The rear end of a kit car's battery needs a guide on each side, hung from the cross beam above. Heights are from the wheel axles, widths from the centreline.

- Beam: 12.0 to 18.2 mm up, with an upright twelve-point hole, 6.28 mm over flats, 10 mm out.
- Battery: 14.3 mm across, lengthwise on the centreline, its axis 12.0 mm up. It ends 5.2 mm ahead of the hole's axis.
- A crosswise sleeve, its top 4.75 mm up, passes below, 10 mm ahead of the hole.
- The guide must stay beside the battery without pinching it, and must not turn in the hole.
- A hand laying in the battery may push sideways with 10 N on one guide.
- Pushed in from below by hand. The same piece serves left and right: 40,000 a year.

Since the guide hangs from a hole behind the battery, it becomes an L: an upright stem and an arm reaching 16.5 mm forward. Both are hexagons, 6.2 mm over the flats and 6.8 over the ribs. The stem's crush beads are 0.12 mm tight in the beam, and its flats stop it turning.

The arm lies 8.3 mm up. That fits its 6.8 mm height between sleeve and beam, with 0.15 mm below and 0.3 above. Its flat inner side leaves the battery about 0.1 mm.

A 10 N push at the arm's tip is 120 N mm at the small hole nearest the stem. Over about 13 mm³ that is 9 MPa, low for ABS.

The L is symmetrical about its own plane, so one moulding fits both sides. The tool parts along the ribs of both arms, with the small holes in line with the pull. The stem stands 2.8 mm out of the beam.

The part in FreeCAD (millimetres):

```python
"""Cell elbow. Its stem (along y, which is up) stands in the rear beam, its arm (forward, toward -x) lies beside the cell. The origin, where their axes cross, is 8.3 mm above the wheel axles."""

import math
import FreeCAD as App
import Part
from FreeCAD import Vector

BEAM_GAP = 24  # between the upper and the lower cross beam
CRADLE_H = 8.3  # the arm's axis above the wheel axles
FLATS = 6.2  # across a shaft's flats, and a beam's thickness
BEAD_H, BEAD_W, BEAD_AT = 0.1, 0.25, 1.15  # four crush beads make a push fit 0.12 tight: about 35 N in a beam
SHAFT_CORNER = 0.3
RIB_TIP = 3.4  # from a shaft's axis
RIB_T = 2.2
LEAD_IN = 0.6
SMALL_HOLE, SMALL_PITCH = 1.6, 2.5
BEAM_TOP = BEAM_GAP / 2 + FLATS
POST_PROUD = 2.8  # posts and elbows stand out of the upper beams
ELBOW_ARM, ELBOW_FOOT = 16.5, 4


def slope(angle):
    return math.tan(math.radians(angle))


def shaft_section():
    """A hexagon with four grooves: ribs along x, flats with two crush beads each toward y."""
    corner, top, edge = FLATS / math.sqrt(3), FLATS / 2, FLATS / 2 * slope(30)
    quarter = [(RIB_TIP, (corner - RIB_TIP) / slope(30)), (corner - RIB_T / 2 * slope(30), RIB_T / 2), (edge + 0.1, RIB_T / 2)]
    quarter += [(edge, top - SHAFT_CORNER), (edge - SHAFT_CORNER, top)]
    quarter += [(BEAD_AT + BEAD_W / 2, top), (BEAD_AT, top + BEAD_H), (BEAD_AT - BEAD_W / 2, top)]
    half = quarter + [(-x, y) for x, y in quarter[::-1]]
    return half + [(-x, -y) for x, y in half]


def shaft(start, end, tips):
    """A length of kit shaft along x, flats toward z, with a lead-in at each free tip."""
    rows = [(start, 0.85), (start + LEAD_IN, 1)] if tips[0] else [(start, 1)]
    rows += [(end - LEAD_IN, 1), (end, 0.85)] if tips[1] else [(end, 1)]
    wires = []
    for x, size in rows:
        points = [Vector(x, y * size, z * size) for y, z in shaft_section()]
        wires.append(Part.makePolygon(points + points[:1]))
    return Part.makeLoft(wires, True, True)


def row(first, last, pitch=SMALL_PITCH):
    """Places along x, from first toward last."""
    step = math.copysign(pitch, last - first)
    return [(first + k * step, 0) for k in range(int(abs(last - first) / pitch + 1e-6) + 1)]


arm = shaft(-ELBOW_ARM, 0, (True, False))
stem = shaft(-ELBOW_FOOT, BEAM_TOP + POST_PROUD - CRADLE_H, (True, True))
stem.rotate(Vector(0, 0, 0), Vector(0, 0, 1), 90)
elbow = arm.fuse(stem).removeSplitter()

places = row(2 - ELBOW_ARM, -3) + [(0, y) for y, _ in row(0, BEAM_TOP - CRADLE_H)]
holes = [Part.makeCylinder(SMALL_HOLE / 2, 2 * FLATS, Vector(x, y, -FLATS)) for x, y in places]

result = elbow.cut(holes)
Part.show(result)
```
